The front axle of a hand-drawn cart steers on a 40 mm kingpin. Design the housing for its two bought plastic bushes: 44 mm outside, a 28 mm shank in the housing, and a 2 mm flange, 52 mm across, on each end face. Datum is the middle of the cart's cross-beam, a steel box 80 mm high and 80 mm wide with 2 mm walls, which has a 50 mm hole through top and bottom. The end faces must stand 50 mm above and below datum, to suit the kingpin's shoulder. The front axle carries 3 kN. On uneven ground one wheel may take it all, 325 mm from the kingpin. Quayside weather. One cart a year.

One wheel carrying everything tips the kingpin with 3 kN × 325 mm = 975 N m. The bushes' middles are 72 mm apart, so each takes about 13.5 kN, or 12 MPa over 40 × 28 mm. That is why the housing uses its full 100 mm and puts a bush at each end.

It is thick S355 tube, 50 mm outside, so that it fills the holes in the beam and is welded at both walls. The beam then backs up a wall that is only 3 mm thick when finished.

The welds lie 10 mm from the end faces, right over the bush seats, and would distort a finished bore. The tube is therefore faced and rough-bored first, and bored through to 44 mm H7 once it is welded in. One straight bore puts both seats in line in a single pass. A 0.5 mm chamfer at each end leads the bushes in.

The model, in CadQuery:

```python
"""Kingpin boss. Bored through to H7 for both bushes once it is welded into the bolster, whose seams lie over their seats."""

import cadquery as cq

TUBE = 50
BUSH_WALL = 2
BOSS_L = 100
KINGPIN_D = 40

BOSS_BORE = KINGPIN_D + 2 * BUSH_WALL

result = (
    cq.Workplane("XY", origin=(0, 0, -BOSS_L / 2))
    .circle(TUBE / 2)
    .circle(BOSS_BORE / 2)
    .extrude(BOSS_L)
    .edges("%CIRCLE")
    .edges(cq.selectors.RadiusNthSelector(0))
    .chamfer(0.5)
)
```
